Joins a slewing bearing to the load plate of a lifting robot's turntable, 1,000 a year. Datum: top face of the bearing's outer race, on its axis; mm.

- Outer race: 300 across, twelve M8 threads on a 281 circle, the first at 15°. It turns.
- Inner race: fixed, its top at z -2.5.
- A fixed guard round the gear teeth has its top at z -10.5; its opening is 306 across.
- Load plate: underside at z 38, 8 thick, with twelve countersunk M8 holes on a 324 circle, the first at 0°.
- A camera looks up the axis; keep 215 clear.
- Four bright marks, 20 square, each with one M3 screw, show the heading: two at each end, 15° either side of the long axis (y), on the outside. Beside each pair is a plain blind hole, 6 across and 6 deep, 24° clockwise from that axis as seen from above.
- Load: 2.95 kN down, a tilting moment of 380 N m, 250 N m of torque.

The plate's screw circle is wider than the bearing's, so the part is a ring-shaped trough: a 9 mm floor screwed to the bearing, and walls of about 6 mm that carry the plate. At 1,000 a year a steel mould pays, so I cast it in aluminium A356, with 1.5° of draft, and mill both seats.

Outside it measures 347. That puts the wall beside the plate's screws, whose twelve bosses, 16 across, are tied into it. Their M8 threads are 20 deep.

A machined skirt fits round the race's 300 mm and centres the drum. It reaches down to z -9.5, 1 mm above the guard, and so keeps dirt off the teeth. The floor passes 2.5 mm over the fixed race.

The bore narrows from 220 to 218, clear of the camera's view. The marks' M3 threads sit at z 5, where the floor backs the wall. Four 6.6 mm holes in the floor hold the casting while it is machined; the race covers them afterwards.

CAD program (CadQuery, mm):

```python
"""Drum."""

import math
import cadquery as cq

CAST_DRAFT = 2
STOCK = 2.5  # on the faces of castings that are machined
RING_OD = 300
RING_OUT_PCD = 281
RING_SCREWS = 12
DRUM_D, DRUM_H, DRUM_SKIRT, DRUM_LIP, DRUM_LIP_D, DRUM_WALL, DRUM_WEB = 347, 38, 6, 3.5, 336, 6, 9
INDEX_ANGLE = 15
INDEX_Z = 5
DRUM_HOLE, DRUM_HOLE_ANGLE = 6, 24  # a blind hole beside each pair
OPENING = 220
PLATE_PCD = 324
PLATE_SCREWS = 12
PITCH = {3: 0.5, 4: 0.7, 5: 0.8, 6: 1, 8: 1.25, 10: 1.5}
CLEAR = {3: 3.4, 4: 4.5, 5: 5.5, 6: 6.6, 8: 9, 10: 11}


def sin(degrees):
    return math.sin(math.radians(degrees))


def cos(degrees):
    return math.cos(math.radians(degrees))


def tan(degrees):
    return math.tan(math.radians(degrees))


def circle(pcd, count, start=0):
    return [(pcd / 2 * cos(start + 360 * k / count), pcd / 2 * sin(start + 360 * k / count)) for k in range(count)]


def level(points, z):
    return [(x, y, z) for x, y in points]


def tapped(body, places, m, depth):
    """A blind thread, and the core hole that runs three pitches past it."""
    core, end = round(m - PITCH[m], 1), depth + 3 * PITCH[m]
    return body.pushPoints(places).hole(m, depth).pushPoints(places).hole(core, end)


DRUM_DRAFT, DRUM_SEAT = 1.5, 2
DRUM_DRAINS = circle(RING_OUT_PCD, 4)  # they also hold the casting on the machine


def rim(angle):
    """A place on the drafted outside of the drum, with its axis outward."""
    plane = cq.Plane(
        origin=(DRUM_D / 2 - (INDEX_Z + STOCK) * tan(DRUM_DRAFT), 0, INDEX_Z),
        xDir=(0, 1, 0),
        normal=(cos(DRUM_DRAFT), 0, sin(DRUM_DRAFT)),
    )
    return cq.Location((0, 0, 0), (0, 0, 1), angle) * cq.Location(plane)


INDEX_PLACES = [rim(a) for a in (90 + INDEX_ANGLE, 90 - INDEX_ANGLE, INDEX_ANGLE - 90, -INDEX_ANGLE - 90)]
DRUM_HOLES = [rim(a - DRUM_HOLE_ANGLE) for a in (90, -90)]


def drum_casting():
    r, bore, top, lip, d = DRUM_D / 2, OPENING / 2, DRUM_H, -DRUM_SKIRT - DRUM_LIP, tan(DRUM_DRAFT)
    pilot = RING_OD / 2
    section = [
        (pilot, 0),
        (pilot, lip),
        (DRUM_LIP_D / 2 - 0.2, lip),
        (DRUM_LIP_D / 2, -DRUM_SKIRT),
        (r - 0.1, -DRUM_SKIRT),
        (r, -STOCK),
        (r - (top + STOCK) * d, top),
        (r - DRUM_WALL - 1, top),
        (r - DRUM_WALL - 2, DRUM_WEB + 3),
        (r - DRUM_WALL - 5, DRUM_WEB),
        (bore + DRUM_WALL + 4, DRUM_WEB),
        (bore + DRUM_WALL + 1, DRUM_WEB + 3),
        (bore + DRUM_WALL, top),
        (bore, top),
        (bore - top * d, 0),
    ]
    foot = DRUM_WEB - 1
    height = top - foot
    spread = height * tan(CAST_DRAFT)
    boss = cq.Solid.makeCone(16 / 2 + spread, 16 / 2, height)
    return (
        cq.Workplane("XZ")
        .polyline(section)
        .close()
        .revolve(360, (0, 0, 0), (0, 1, 0))
        .copyWorkplane(cq.Workplane("XY", origin=(0, 0, foot)))
        .polarArray(PLATE_PCD / 2, 0, 360, PLATE_SCREWS)
        .eachpoint(lambda loc: boss.moved(loc), True, combine=True)
        # each is tied to the wall
        .polarArray(PLATE_PCD / 2 + 3.5, 0, 360, PLATE_SCREWS)
        .rect(7 + 2 * spread, 16 + 2 * spread)
        .extrude(height, taper=CAST_DRAFT)
    )


drum = drum_casting().copyWorkplane(cq.Workplane("XY"))
drum = tapped(drum, level(circle(PLATE_PCD, PLATE_SCREWS), DRUM_H), 8, 20)
drum = (
    drum.pushPoints(level(circle(RING_OUT_PCD, RING_SCREWS, 15), DRUM_WEB))
    .cboreHole(CLEAR[8], 16, DRUM_SEAT)
    .pushPoints(level(DRUM_DRAINS, DRUM_WEB))
    .hole(CLEAR[6])
)
drum = tapped(drum, INDEX_PLACES, 3, 8)
drum = drum.pushPoints(DRUM_HOLES).hole(DRUM_HOLE, DRUM_HOLE)

result = drum
```
